On the front of a small quadcopter, this part frames the camera and fixes its direction, 10° below level. Taking the lens axis at the front face as origin, the camera is a barrel 6.8 mm across and 2.1 mm long, followed by an 8 mm square holder to a depth of 5.2 mm; the body's front wall has a U-shaped opening 8.8 mm wide, round at the bottom about the axis and open at the top, where the body's upper half closes it about 5.5 mm above the axis. Behind the wall two guides, starting 4.5 mm either side of centre, leave a gap of 1.1 mm at lens height that widens upward with the wall's 7° lean. Expect knocks from falls of 1 m, and a need for 200,000 a year.

The part has to go in from above and then stay put, so it is a U-shaped block 9.7 mm wide with a wing on each side. The wings span 12 mm and fill the wedge between wall and guides, less 0.05 mm at the wall and about 0.1 mm at the guides. They stop the bezel from moving forward or back. The flat top lies level with the body's joint, so the upper half traps it.

The lens bore is 6.9 mm, which leaves 1.4 mm of wall at the sides and lets the camera be glued in. The wings are cut 8.2 mm apart to clear the holder.

The block's width comes from its join with the wings. A block 8.7 mm wide, to suit the opening of 8.8 mm, is too weakly joined for falls of 1 m: each wing meets it only at a corner, through a neck 0.32 mm thick at the wing's foot and 0.25 mm near the top, and over the last 0.7 mm it stands clear of the block by up to 0.04 mm. At 9.7 mm, and with the block reaching 0.1 mm further back near the top so that the wings meet it all the way, the neck is at least 0.75 mm from lens height up and 0.58 mm at the wing's foot, where the block is round.

The bezel fits only if the body changes with it. The lower half's designer is asked to widen the opening to 9.8 mm, still round about the axis and so 0.5 mm deeper, and to move both guides out by 0.5 mm, so that they start 5 mm either side of centre. The upper half's designer is asked to widen the lip over the camera from 8.7 to 9.7 mm.

It is injection moulded in ABS and drawn along the lens axis. The bore then comes out straight, although it is tilted in the craft.

CAD program (CadQuery, mm):

```python
"""Camera bezel."""

import math
import cadquery as cq

wall = 1.0
play = 0.1
body_half = 15.3
belly_z = 4.0
seam_z = 15.2
roof_z = 24.5
front_draft, side_draft = 7, 2
rear_draft = 2
nose_half = 4.85
nose_y = -16.4
camera_tilt, lens_y, lens_z = 10, -15.45, 9.7
lens_d = 6.8
bezel_depth, wing_half, wing_drop, wing_back_y = 2.1, 6.0, 1.6, -12.6
holder_size, camera_length = 8, 5.2
camera_place = cq.Location((0, lens_y, lens_z), (1, 0, 0), 90 + camera_tilt)


def lean(height, angle):
    return height * math.tan(math.radians(angle))


def block(x0, x1, y0, y1, z0, z1):
    corner = (min(x0, x1), min(y0, y1), min(z0, z1))
    return cq.Workplane("XY", origin=corner).box(abs(x1 - x0), abs(y1 - y0), abs(z1 - z0), centered=False)


def hopper(half_x, inset, z0, z1):
    """A box with the lower shell's drafts, 2 * half_x wide at the seam."""

    def corners(z):
        x = half_x - inset - lean(seam_z - z, side_draft)
        front, rear = (body_half - inset - lean(seam_z - z, angle) for angle in (front_draft, rear_draft))
        return [(-x, -front), (x, -front), (x, rear), (-x, rear)]

    return (
        cq.Workplane("XY", origin=(0, 0, z0))
        .polyline(corners(z0)).close()
        .workplane(offset=z1 - z0)
        .polyline(corners(z1)).close()
        .loft(ruled=True)
    )


def make_camera_bezel():
    """About the lens axis, with its face at z = 0."""
    to_camera = camera_place.inverse
    # The bezel's U, in the camera's coordinates
    bezel = (
        cq.Workplane("XY")
        .moveTo(-nose_half, 2 * nose_half)
        .lineTo(-nose_half, 0)
        .threePointArc((0, -nose_half), (nose_half, 0))
        .lineTo(nose_half, 2 * nose_half)
        .close()
        .extrude(-bezel_depth)
    )
    # Wings that sit between the front wall and its guides
    front = block(-wing_half, wing_half, -body_half, wing_back_y - play / 2, belly_z, seam_z)
    inside = hopper(body_half, wall + play / 2, belly_z, seam_z + 1)
    wings = (
        cq.Workplane(obj=front.val().moved(to_camera))
        .intersect(block(-wing_half, wing_half, -wing_drop, 2 * nose_half, 0, -camera_length))
        .intersect(cq.Workplane(obj=inside.val().moved(to_camera)))
        .union(block(-nose_half, nose_half, nose_half / 2, 2 * nose_half, -wall, -bezel_depth - play))  # joins them to the U right to the top
        .cut(block(-holder_size / 2 - play, holder_size / 2 + play, -2 * nose_half, 2 * nose_half, -bezel_depth, -camera_length))
    )
    above_seam = block(-body_half, body_half, 2 * nose_y, 0, seam_z, roof_z)
    r = lens_d / 2 + play / 2
    lens_hole = (
        cq.Workplane("XZ")
        .polyline([(0, 0), (r + play, 0), (r, -play), (r, 0.3 - bezel_depth), (r + 0.3, -bezel_depth), (0, -bezel_depth)])
        .close()
        .revolve(360, (0, 0, 0), (0, 1, 0))
    )
    return (
        bezel.union(wings)
        .cut(cq.Workplane(obj=above_seam.val().moved(to_camera)))
        .cut(lens_hole)
    )


result = make_camera_bezel()
```
